Hold a small gearmotor down on a steel plate. Datum: on the plate, below the motor's axis and midway between the two screws; y runs along the motor toward its gearbox, z up.

- The can is 15 in diameter with upright flats 12 apart. It lies on the plate from y -18 to 5, its axis at z 7.5.
- The end cap, 14.2 across, ends at y -19.5; solder tags stand behind it, 5 above and below the axis.
- The gearbox, 12 wide and 13 high, starts at y 5.
- Two M2 screws come up through the plate at x ±9.5, y 0.
- A wheel turns beyond y 5; its inner end has a 22 mm pocket round the axis.
- A deck lies at z 20.
- Torque reaction: 0.12 N m, peaks of 0.38. The motor must not slide lengthwise.
- Fitted by beginners, who overtighten.
- 2,000 a year.

Glass-filled nylon is stiff yet can spring a little, and 2,000 a year justify an injection mould for a shape with this many functions.

A tunnel 12.12 wide fits over the can's flats. It bears on them over 7 mm of height, so the 0.38 N m peak gives about 0.38 / 0.007 = 54 N on the 1.3 mm walls.

Overtightening is met by a stop. The ears sit 5 above the plate, but their forked feet are 4.85 long. The flat roof therefore springs 0.15 on the can's crown before the feet seat, and then the feet carry the screws. Hexagonal pockets trap the nuts.

A ribbed spine runs along the can, with one hook behind the end cap and one before the can's shoulder, each with 0.1 play. The front hook reaches into the wheel's pocket, 1.3 mm clear of its wall. Faces lean by 0.5 to 10 degrees, but for the short nut pockets and screw holes, and none is undercut, so the mould needs no slides.

CAD program (FreeCAD, mm):

```python
"""Saddle. Origin: on the ears' underside, midway between the screws; the motor lies along y, its gearbox toward +y."""

import FreeCAD as App
import Part
from FreeCAD import Vector
from math import cos, radians, sin, tan

WIDTH = 99  # of the whole robot, over its two wheels
WHEEL_D = 33
WHEEL_W = 20
AXLE_Z = WHEEL_D / 2
WHEEL_Y = WIDTH / 2 - WHEEL_W
MOTOR_D = 15
MOTOR_FLATS = 12
CAN_L, END_CAP_L = 23, 1.5
M2_HOLE = 2.3
PLATE_TOP = AXLE_Z - MOTOR_D / 2
SADDLE_SCREW_PITCH, SADDLE_SCREW_Y = 19, 24.5
SADDLE_L, SADDLE_WALL, SADDLE_ROOF, SADDLE_H, SADDLE_PLAY = 11.5, 1.3, 1.3, 11.3, 0.06
EAR_D, EAR_H, EAR_FROM_END, EAR_ROOT_R = 7, 3.5, 4, 0.5
NUT_TRAP_AF, NUT_TRAP_DEPTH = 4.15, 1.6
SADDLE_DRAFT, SADDLE_END_DRAFT = 0.5, 3
FOOT_W, FOOT_PAST, FOOT_SLOT_W = 5.4, 1, 2.6  # a forked foot under each ear takes the screw's pull off the wall
SADDLE_DRAW = 0.15  # the flat roof springs this far on the can's crown, until the feet seat on the plate; then 0.1 N m
SPINE_W, SPINE_RIB_T, SPINE_RIB_H, SPINE_RIB_PITCH = 8, 1, 2.5, 6  # a ribbed spine runs along the motor, with a hook at each end of it
HOOK_T, HOOK_PLAY, HOOK_LEAD, CAP_HOOK_H, CAN_HOOK_H = 1.5, 0.1, 0.15, 1.8, 0.85  # one behind the end cap, one before the can's shoulder
SADDLE_MIDDLE = EAR_FROM_END - SADDLE_L / 2
SADDLE_Z = AXLE_Z + MOTOR_D / 2 + SADDLE_ROOF - SADDLE_H
FOOT_H = SADDLE_Z - PLATE_TOP - SADDLE_DRAW
CAN_HOOK_Y = WHEEL_Y - SADDLE_SCREW_Y + HOOK_PLAY
CAP_HOOK_Y = CAN_HOOK_Y - CAN_L - END_CAP_L - 2 * HOOK_PLAY

X, Y, Z = Vector(1, 0, 0), Vector(0, 1, 0), Vector(0, 0, 1)


def trapezoid(width, height, draft):
    """The corners of a trapezoid that stands on the origin, its sides leaning in by draft."""
    lean = height * tan(radians(draft))
    return [(-width / 2, 0), (width / 2, 0), (width / 2 - lean, height), (-width / 2 + lean, height)]


def make_prism(points, along):
    """The polygon through the points, extruded both ways."""
    face = Part.Face(Part.makePolygon(points + [points[0]]))
    return face.translated(along * -1).extrude(along * 2)


def make_tapered_box(length, width, height, taper):
    """A box that stands centred on the origin, its four sides leaning in by taper."""
    x, y = length / 2, width / 2
    lean = height * tan(radians(taper))
    box = Part.makeWedge(-x, 0, -y, -y + lean, -x + lean, x, height, y, y - lean, x - lean)
    return box.rotated(Vector(0, 0, 0), X, 90)


def make_tapered_slot(pitch, width, height, taper):
    """A slot along x that stands centred on the origin, its sides leaning in by taper."""
    top_r = width / 2 - height * tan(radians(taper))
    middle = make_prism([Vector(0, y, z) for y, z in trapezoid(width, height, taper)], X * (pitch / 2))
    ends = []
    for side in (-1, 1):
        centre = Vector(side * pitch / 2, 0, 0)
        end = Part.makeCone(width / 2, top_r, height, centre, Z, 180)
        ends.append(end.rotated(centre, Z, -90 * side))
    return middle.multiFuse(ends).removeSplitter()


def make_saddle_tunnel():
    """The room for the motor under the saddle."""
    roof = SADDLE_H - SADDLE_ROOF
    section = trapezoid(MOTOR_FLATS + 2 * SADDLE_PLAY, roof, SADDLE_DRAFT)
    tunnel = make_prism([Vector(x, 0, z) for x, z in section], Y * SADDLE_L)
    corners = [e for e in tunnel.Edges if e.CenterOfMass.z > roof - 0.01 and e.BoundBox.XLength < 0.01]
    return tunnel.makeFillet(0.5, corners)


def make_saddle_ends():
    """The slab between the saddle's two end faces, which lean for the mould's shut-offs."""
    section = trapezoid(SADDLE_L, SADDLE_H, SADDLE_END_DRAFT)
    return make_prism([Vector(0, SADDLE_MIDDLE + y, z) for y, z in section], X * SADDLE_SCREW_PITCH)


def make_spine_block():
    """The spine with all that lies under it; its sides lean for the mould's shut-offs."""
    spread = 2 * SADDLE_H * tan(radians(SADDLE_END_DRAFT))
    length = CAN_HOOK_Y - CAP_HOOK_Y + 2 * HOOK_T + spread
    block = make_tapered_box(SPINE_W + spread, length, SADDLE_H, SADDLE_END_DRAFT)
    return block.translated(Vector(0, (CAN_HOOK_Y + CAP_HOOK_Y) / 2, 0))


def make_spine_room():
    """The room under the spine and its two hooks."""
    roof = SADDLE_H - SADDLE_ROOF
    cap_hook = [(CAP_HOOK_Y, roof), (CAP_HOOK_Y - HOOK_LEAD, roof - CAP_HOOK_H), (CAP_HOOK_Y - 2 * HOOK_T, roof - CAP_HOOK_H), (CAP_HOOK_Y - 2 * HOOK_T, 0)]
    can_hook = [(CAN_HOOK_Y + 2 * HOOK_T, 0), (CAN_HOOK_Y + 2 * HOOK_T, roof - CAN_HOOK_H), (CAN_HOOK_Y + HOOK_LEAD, roof - CAN_HOOK_H), (CAN_HOOK_Y, roof)]
    return make_prism([Vector(0, y, z) for y, z in cap_hook + can_hook], X * SPINE_W)


def make_nut_trap():
    """The hexagonal room for a nut, with two of its flats across x."""
    r = NUT_TRAP_AF / 2 / cos(radians(30))
    z = EAR_H - NUT_TRAP_DEPTH
    points = [Vector(r * cos(radians(a)), r * sin(radians(a)), z) for a in range(30, 391, 60)]
    return Part.Face(Part.makePolygon(points)).extrude(Z * (NUT_TRAP_DEPTH + EAR_ROOT_R))


def make_foot():
    """The forked foot under the ear at +x."""
    inner = MOTOR_FLATS / 2 + SADDLE_PLAY
    outer = SADDLE_SCREW_PITCH / 2 + FOOT_PAST
    foot = make_tapered_box(outer - inner, FOOT_W, FOOT_H, 2 * SADDLE_DRAFT)
    foot.translate(Vector((inner + outer) / 2, 0, 0))
    slot = make_tapered_slot(2 * FOOT_PAST, FOOT_SLOT_W, FOOT_H, -2 * SADDLE_DRAFT)
    foot = foot.cut(slot.translated(Vector(outer, 0, 0)))
    return foot.rotated(Vector(0, 0, 0), X, 180)


section = trapezoid(MOTOR_FLATS + 2 * (SADDLE_PLAY + SADDLE_WALL), SADDLE_H, SADDLE_DRAFT)
saddle = make_prism([Vector(x, 0, z) for x, z in section], Y * SADDLE_L)
saddle = saddle.common(make_saddle_ends()).removeSplitter()
saddle = saddle.makeFillet(0.35, [e for e in saddle.Edges if e.CenterOfMass.z > 1])

ears = make_tapered_slot(SADDLE_SCREW_PITCH, EAR_D, EAR_H, 2 * SADDLE_DRAFT)
saddle = saddle.fuse(ears).removeSplitter()
ear_roots = [e for e in saddle.Edges if abs(e.CenterOfMass.z - EAR_H) < 0.01 and e.BoundBox.XLength < 0.01]
saddle = saddle.makeFillet(EAR_ROOT_R, ear_roots)
saddle = saddle.cut(make_saddle_tunnel())

for x in (-SADDLE_SCREW_PITCH / 2, SADDLE_SCREW_PITCH / 2):
    saddle = saddle.cut(make_nut_trap().translated(Vector(x, 0, 0)))
    saddle = saddle.cut(Part.makeCylinder(M2_HOLE / 2, EAR_H + 2, Vector(x, 0, -1)))

foot = make_foot()
saddle = saddle.multiFuse([foot, foot.rotated(Vector(0, 0, 0), Z, 180)]).removeSplitter()

spine = make_spine_block().cut(make_spine_room())
saddle = saddle.fuse(spine).removeSplitter()

rib_l = EAR_FROM_END - CAP_HOOK_Y
rib = make_tapered_box(SPINE_RIB_T, rib_l, SPINE_RIB_H, 2 * SADDLE_DRAFT)
rib.translate(Vector(0, CAP_HOOK_Y - HOOK_T / 2 + rib_l / 2, SADDLE_H))
ribs = [rib.translated(Vector(x, 0, 0)) for x in (-SPINE_RIB_PITCH / 2, SPINE_RIB_PITCH / 2)]
saddle = saddle.multiFuse(ribs).removeSplitter()

result = saddle
Part.show(result)
```
